Left half of the skin of a drone's removable tail cone. The right half joins it on the centre plane, a motor sits at its end, and a fin below it touches the ground on landing.

In mm, y aft of the nose, z above the ground:
- Outer half width/keel/crown: 53/208/342 at y 1215 (joint to the fuselage), 44/223/324 at 1400, 37/230/314 at 1600, 34/236/310 at 1800 (open end).
- A latch is recessed from the joint to y 1282, z 270 to 294.
- Cooling air for a motor controller at y 1693 to 1769 must enter ahead of it.
- Servo leads of 4 pass the crown at y 1615 and the keel at y 1590.
- Two M3 screws hold the motor's mount at y 1783, square to the skin, 24° and 118° round from the crown in the section's own parameter.
- Landing bends the cone by 77 N m at y 1313, behind the joint's inner ring.

150 a year, outdoors.

At y 1313 the cone is roughly a tube of 51 radius. With a 1.5 mm wall its section modulus is about 12,000 mm³, so 77 N m gives some 6 MPa. ASA bears that easily, and it lasts in sunlight under paint.

Split on the centre plane, each half draws off its tool sideways, so vacuum forming does the shape and a router does the rest. Round the half section the sheet is stretched to about 1.5 times its width, so it must start 2.5 thick to leave a wall of about 1.5. Where that thins to 1, landing still gives under 10 MPa. The edges stop 0.09 short of the centre and of the joint, for half a bond line and a little clearance.

The latch's window lies near mid-height, where bending stress is least. Three slanted slots, 27 by 6, are centred at y 1632 to 1660, just ahead of the controller; with the other half's they give about 920 mm² for air. Rain can enter there too, so the inside must drain: the keel falls forward from the slots to the lead's hole at y 1590, which leaves room round the lead, and the hollow fin below has a drain of its own. The leads pass 8 mm holes, and the mount's screws 3.2.

CAD program (CadQuery, mm):

```python
"""Left cone shell."""

import math
import cadquery as cq

SEAM = 0.09  # half the bond line between two half shells
SKIN = 1.5
FAR = 400  # reach of a cut that goes right through
FULLNESS, EGG, DRAFT = 2.3, 0.1, 0.05
HULL = [(4, 9, 227, 251), (30, 34, 212, 286), (70, 60, 197, 314), (130, 91, 180, 340), (220, 122, 164, 368),
        (330, 135, 155, 391), (450, 132, 152, 404), (600, 121, 153, 407), (750, 103, 159, 397), (900, 85, 172, 380),
        (1050, 67, 189, 360), (1215, 53, 208, 342), (1400, 44, 223, 324), (1600, 37, 230, 314), (1800, 34, 236, 310)]
JOINT_Y = 1215
TAIL_END_Y = HULL[-1][0]
VENT_Y, VENT_PITCH, VENT_Z, VENT, VENT_LEAN = 1646, 14, 270, (27, 6), 118
TAIL_PLUG_Y = 1615
FIN_LEAD_Y = 1590
CONE_LATCH = (40, 1235, 282)
LATCH_POCKET = (-47, 31, 12)
PUSHER_Y = 1786
FIREWALL = 6
FIREWALL_TURNS = (24, 118)


def fair(rows, at):
    """The row at a station, on smooth curves through the given rows."""
    steps = [b[0] - a[0] for a, b in zip(rows, rows[1:])]
    k = min(max(sum(r[0] <= at for r in rows) - 1, 0), len(rows) - 2)
    t, row = (at - rows[k][0]) / steps[k], []
    for column in list(zip(*rows))[1:]:
        rates = [(b - a) / h for a, b, h in zip(column, column[1:], steps)]
        inner = [(p * g + q * h) / (h + g) for p, q, h, g in zip(rates, rates[1:], steps, steps[1:])]
        slopes = [2 * rates[0] - inner[0], *inner, 2 * rates[-1] - inner[-1]]
        a, b, p, q = column[k], column[k + 1], slopes[k] * steps[k], slopes[k + 1] * steps[k]
        row.append((1 + 2 * t) * (1 - t) ** 2 * a + t * (1 - t) ** 2 * p + t * t * (3 - 2 * t) * b + t * t * (t - 1) * q)
    return row


def spaced(a, b, count):
    """Values from a to b."""
    return [a + (b - a) * (k / (count - 1)) for k in range(count)]


def spline(points):
    return cq.Edge.makeSpline(points, parameters=list(range(len(points))))


def ring(a, b):
    """A closed wire: two curves that run side by side."""
    return cq.Wire.assembleEdges([
        a,
        cq.Edge.makeLine(a.endPoint(), b.endPoint()),
        b,
        cq.Edge.makeLine(b.startPoint(), a.startPoint()),
    ])


def hull_spot(rows, y, turn):
    """A point on the left side of an egg-section body: turn is 0 at the crown and pi at the keel."""
    half, keel, crown = fair(rows, y)
    radius = (abs(math.sin(turn)) ** FULLNESS + abs(math.cos(turn)) ** FULLNESS) ** (-1 / FULLNESS)
    s, c = radius * math.sin(turn), radius * math.cos(turn)
    return cq.Vector(half * s * (1 - EGG * c), y, (keel + crown) / 2 + (crown - keel) / 2 * c * (1 - DRAFT * s))


def hull_normal(rows, y, turn):
    along = hull_spot(rows, y + 0.1, turn) - hull_spot(rows, y - 0.1, turn)
    return (hull_spot(rows, y, turn + 0.01) - hull_spot(rows, y, turn - 0.01)).cross(along).normalized()


def hull_inside(rows, y, turn, inset):
    """The point of the section at y that lies inset under the skin."""
    normal = hull_normal(rows, y, turn)
    across = cq.Vector(normal.x, 0, normal.z)
    return hull_spot(rows, y, turn) - across * (inset / across.Length**2)


def hull_points(rows, y, inset=0.0, seam=0.0):
    points = [hull_inside(rows, y, turn, inset) for turn in spaced(0, math.pi, 17)]
    return [cq.Vector(seam, y, points[0].z), *points[1:-1], cq.Vector(seam, y, points[-1].z)]


def half_shell(rows, stations, wall):
    """The left half of a body's skin."""
    return cq.Solid.makeLoft([ring(*[spline(hull_points(rows, y, d, SEAM)) for d in (0, wall)]) for y in stations])


def post(place, d, z0, z1):
    return cq.Workplane(place).workplane(offset=z0).circle(d / 2).extrude(z1 - z0)


def firewall_screw(turn):
    """On the skin, with z square to it in the firewall's plane."""
    y, turn = PUSHER_Y - FIREWALL / 2, math.radians(turn)
    normal = hull_normal(HULL, y, turn)
    return cq.Plane(hull_spot(HULL, y, turn), xDir=(0, 1, 0), normal=(normal.x, 0, normal.z))


FIREWALL_SCREWS = [firewall_screw(turn) for turn in FIREWALL_TURNS]
CONE_STATIONS = spaced(JOINT_Y + SEAM, TAIL_END_Y, 14)
CONE_POCKET = (CONE_LATCH[1] - LATCH_POCKET[1], CONE_LATCH[1] - LATCH_POCKET[0], CONE_LATCH[2] - LATCH_POCKET[2], CONE_LATCH[2] + LATCH_POCKET[2])


def window(u0, u1, v0, v1, radius=3):
    return (
        cq.Workplane("YZ")
        .center((u0 + u1) / 2, (v0 + v1) / 2)
        .rect(u1 - u0, v1 - v0)
        .extrude(FAR)
        .edges("|X")
        .fillet(radius)
    )


def vent_slots():
    return (
        cq.Workplane("YZ")
        .pushPoints([(VENT_Y + k * VENT_PITCH, VENT_Z) for k in (-1, 0, 1)])
        .slot2D(*VENT, angle=VENT_LEAN)
        .extrude(FAR)
    )


def cone_drilling():
    leads = [
        (cq.Plane((0, TAIL_PLUG_Y, fair(HULL, TAIL_PLUG_Y)[2]), xDir=(1, 0, 0), normal=(0, 0, 1)), 8),
        (cq.Plane((0, FIN_LEAD_Y, fair(HULL, FIN_LEAD_Y)[1]), xDir=(1, 0, 0), normal=(0, 0, -1)), 8),
    ]
    return leads + [(place, 3.2) for place in FIREWALL_SCREWS]


def make_left_cone_shell():
    part = cq.Workplane(obj=half_shell(HULL, CONE_STATIONS, SKIN))
    part = part.cut(window(*CONE_POCKET)).cut(vent_slots())
    for place, d in cone_drilling():
        part = part.cut(post(place, d, -6, 6))
    return part


result = make_left_cone_shell()
```
